A removable battery for a rescue craft needs its box. Heights count from the box's underside, x and y from the middle of the well that it drops into.

The well is 78 x 162 mm with 12 mm corners at height 82.6, and its walls close in by 1° going down. Inside go eighteen upright cells in two holders, 69.3 x 136.6 mm, centred at y = 8.5. The lower holder has ten feet in two rows at x = ±11.3, and they must rest at height 7.3. A protection module, 58 mm wide, stands at y = -67.5, above a plug that needs a 30 x 8 mm window in the floor.

An aluminium plate, 74.1 x 158.1 x 2 mm with 10 mm corners, closes the top flush at 82.6. A failed cell's gas leaves through an 8 mm hole in the plate, under a foil that bursts at 0.5 bar. Contents weigh 1.4 kg. Cells get warm, and one may fail, so the box mustn't feed a fire. 1,000 a year.

The box has to insulate, resist flame and fit a tapered well closely, which points to a moulding in flame-rated PC-ABS.

Outside it is 76.8 x 160.8 mm at the rim and follows the well's 1° slope. That leaves an even 0.6 mm all round, and the same slope is the draft that the mould needs. Walls and floor are 2 mm; walls of 2.5 mm would run into the lower holder.

A rebate 2 mm deep runs round the rim. It holds the aluminium plate flush, with 0.15 mm for adhesive at its edge and a 0.8 mm ledge under it.

Two ribs on the floor, 1.4 mm thick and 113 mm long, run under the two rows of holder feet and carry them 5.3 mm above the floor. The window for the plug is a plain opening in the floor, so the mould needs no slides.

The part in build123d (millimetres):

```python
"""Pack case. The cells stand on two ribs, and the top is bonded into a rebate. The underside lies at z = -30.5."""

from build123d import *

HATCH_SEAT = 46
GASKET_FITTED = 1.6
SPONGE_FITTED = 2
TUB_INSIDE = (78, 162, 12)
TUB_FLANGE = 4.5
TUB_FLOOR = -32.5
TUB_DRAFT = 1
TUB_SEAT = HATCH_SEAT + GASKET_FITTED
TUB_RIM = TUB_SEAT + TUB_FLANGE
PACK_WALL = 2
PACK_PLAY = 0.6
PACK_LIP = 1.2
PACK_SIZE = (TUB_INSIDE[0] - 2 * PACK_PLAY, TUB_INSIDE[1] - 2 * PACK_PLAY, TUB_INSIDE[2] - PACK_PLAY)
PACK_BOTTOM, PACK_RIM = TUB_FLOOR + SPONGE_FITTED, TUB_RIM - PACK_WALL
CELL_LENGTH = 70.2
CELL_PITCH = 22.6
SERIES = 6
CELLS_Y = 8.5
HOLDER_LEDGE = 1.2
STRIP_THICK = 0.3
CELL_PAD_FITTED = 1.6
CELL_TOP = PACK_RIM - CELL_PAD_FITTED - STRIP_THICK
CELL_BOTTOM = CELL_TOP - CELL_LENGTH
PLUG_Y = -67.5
PLUG_WINDOW = (30, 8, 2)


def drafted(width, length, corner, z0, z1, draft):
    """A block with round corners that has these sizes at z0, and narrows toward z1."""
    with BuildPart() as part:
        with BuildSketch(Plane.XY.offset(z0) if z1 > z0 else Plane((0, 0, z0), (1, 0, 0), (0, 0, -1))):
            if width == length == 2 * corner:
                Circle(corner)
            else:
                RectangleRounded(width, length, corner)
        extrude(amount=abs(z1 - z0), taper=draft)
    return part.part


def grown(size, by):
    """Width, length and corner radius of an outline that lies so far outside another."""
    return size[0] + 2 * by, size[1] + 2 * by, size[2] + by


SIDES = (-1, 1)

floor = PACK_BOTTOM + PACK_WALL
with BuildPart() as case:
    add(drafted(*PACK_SIZE, TUB_RIM, PACK_BOTTOM, TUB_DRAFT))
    chamfer(case.faces().sort_by(Axis.Z)[0].edges(), 1)
    add(drafted(*grown(PACK_SIZE, -PACK_WALL), TUB_RIM, floor, TUB_DRAFT), mode=Mode.SUBTRACT)
    add(drafted(*grown(PACK_SIZE, -PACK_LIP), TUB_RIM, PACK_RIM, TUB_DRAFT), mode=Mode.SUBTRACT)
    with Locations(*((side * CELL_PITCH / 2, CELLS_Y) for side in SIDES)):
        add(drafted(1.4, (SERIES - 1) * CELL_PITCH, 0.5, floor, CELL_BOTTOM - HOLDER_LEDGE, 1))
    with BuildSketch(Plane.XY.offset(PACK_BOTTOM)):
        with Locations((0, PLUG_Y)):
            RectangleRounded(*PLUG_WINDOW)
    extrude(amount=PACK_WALL, mode=Mode.SUBTRACT)

result = case.part
```
